- Upright wall inside a wash-sink cabinet. It keeps hands and drain leaks on the left away from mains wiring on the right.
- Datum: cabinet floor (z), machine centre (y, back positive), the wall's right face.
- Above: a ledge at z = 172. Behind: a cover at y = 360. In front: an upright whose side lies in the datum face back to y = -282, with an M5 thread at y = -290, z = 150.
- M5 screws come up through the floor 11 mm left of the datum face, at y = -200 and 250.
- A 220 mm rail of switchgear, housings 84 mm high, goes in from the left, centred on y = -135, z = 85, and is wired from there. M5 screws at y = -264 and -6, z = 85, hold its cover and run into threads on its bracket, which is spot welded to the wall's right face.
- A reset button with an M10 bush sits at y = 45, z = 85.
- Cooling air must cross near y = 170.
- Finger pushes of 50 N on breaker and button.
- 1,000 needed yearly; damp air, occasional leaks.

A wall that is pushed by fingers but carries little else can be thin if its edges are folded. I use 1 mm stainless 304, laser cut and bent into a channel 657 mm long and 170 mm high. That leaves 2 mm under the ledge and 3 mm at the rear cover. The 20 mm flanges point left, away from the wiring. The lower one holds two clinch nuts for the floor screws.

The hatch is 226 x 124 mm. It passes the 220 mm rail with 3 mm at each end and leaves 20 mm above and below the housings for wiring. Its sill is 23 mm above the floor, so a shallow leak does not run through it.

Air crosses through 36 slots, 30 x 6 mm, which keep fingers out; the lowest starts 42 mm up. The reset button gets a 10.3 mm hole. Screw holes for M5 are 7 mm, to absorb the scatter of a welded cabinet.

The model, in FreeCAD:

```python
"""Partition. Keeps hands and leaks from the wiring when the door is open. Origin on the machine's centre line, level with the cabinet floor; the wall's right face is at x = -21.2."""

import FreeCAD as App
import Part
from FreeCAD import Vector

TANK_T, FRAME_T, SKIN_T = 2, 1.2, 1  # sheet; every bend has an inside radius of one thickness
RIM_Z = 790
TANK_H = 300
FLOOR_Z = RIM_Z - TANK_H
RAIL = 50
CABINET_Z = 190
BASE_Z = CABINET_Z + RAIL
FLANGE = 20
SPLIT_X = -21
GAP = 2
PANEL_LEFT = SPLIT_X + GAP / 2
COVER_H = 66
COVER_GAP = 8
COVER_Z = FLOOR_Z - TANK_T - COVER_GAP - COVER_H
VENT = (30, 6)
INLET_AT = (-150, 170)
PARTITION_X, PARTITION_YS, PARTITION_H = PANEL_LEFT - FRAME_T, (-300, 357), COVER_Z - TANK_T - GAP - BASE_Z
PARTITION_FEET, PARTITION_SCREW = [(PARTITION_X - 11, y) for y in (-200, 250)], (-290, 150)
BREAKER_Y = -135
BREAKER_H = 85
HATCH = (226, 124)
HAT_SCREW_Y = 129
CUTOUT_Y = 45
CLINCH = {4: (5.4, 7.9, 2), 5: (6.4, 8.7, 2), 6: (8.7, 11, 4)}  # thread: hole, body, height
FLOAT = {5: 7, 6: 8}

INWARD = Vector(-1, 0, 0)


def web(y, z):
    """Point on the outer face of the web."""
    return Vector(PARTITION_X, y, z)


def edges_along(shape, axis):
    """Straight edges of a box parallel to the axis."""
    return [e for e in shape.Edges if abs(e.tangentAt(e.FirstParameter).dot(axis)) > 0.99]


def round_bends(box, radius):
    """Round the two long edges next to the web."""
    middle = box.BoundBox.Center.x
    bends = [e for e in edges_along(box, Vector(0, 1, 0)) if e.CenterOfMass.x > middle]
    return box.makeFillet(radius, bends)


def slot(y, z, size):
    """Slot through the web, long side along Y."""
    r = size[1] / 2
    a = size[0] / 2 - r
    wire = Part.Wire([
        Part.LineSegment(web(y - a, z - r), web(y + a, z - r)).toShape(),
        Part.Arc(web(y + a, z - r), web(y + a + r, z), web(y + a, z + r)).toShape(),
        Part.LineSegment(web(y + a, z + r), web(y - a, z + r)).toShape(),
        Part.Arc(web(y - a, z + r), web(y - a - r, z), web(y - a, z - r)).toShape(),
    ])
    return Part.Face(wire).extrude(INWARD * SKIN_T)


length = PARTITION_YS[1] - PARTITION_YS[0]
corner = Vector(PARTITION_X - FLANGE, PARTITION_YS[0], 0)
inside = round_bends(
    Part.makeBox(FLANGE - SKIN_T, length, PARTITION_H - 2 * SKIN_T, corner + Vector(0, 0, SKIN_T)),
    SKIN_T,
)
partition = round_bends(Part.makeBox(FLANGE, length, PARTITION_H, corner), 2 * SKIN_T).cut(inside)

hatch = Part.makeBox(
    SKIN_T,
    HATCH[0],
    HATCH[1],
    web(BREAKER_Y - HATCH[0] / 2, BREAKER_H - HATCH[1] / 2) + INWARD * SKIN_T,
)
hatch = hatch.makeFillet(3, edges_along(hatch, Vector(1, 0, 0)))
vents = [  # cooling air crosses here
    slot(
        INLET_AT[1] + (i - 1.5) * (VENT[0] + 4),
        PARTITION_H / 2 + (j - 4) * (VENT[1] + 4),
        VENT,
    )
    for i in range(4)
    for j in range(9)
]
cutout = Part.makeCylinder(10.3 / 2, SKIN_T, web(CUTOUT_Y, BREAKER_H), INWARD)
screws = [
    Part.makeCylinder(FLOAT[5] / 2, SKIN_T, web(y, z), INWARD)
    for y, z in [(BREAKER_Y + s * HAT_SCREW_Y, BREAKER_H) for s in (-1, 1)] + [PARTITION_SCREW]
]
feet = [Part.makeCylinder(CLINCH[5][0] / 2, SKIN_T, Vector(x, y, 0)) for x, y in PARTITION_FEET]

result = partition.cut([hatch, *vents, cutout, *screws, *feet])
Part.show(result)
```
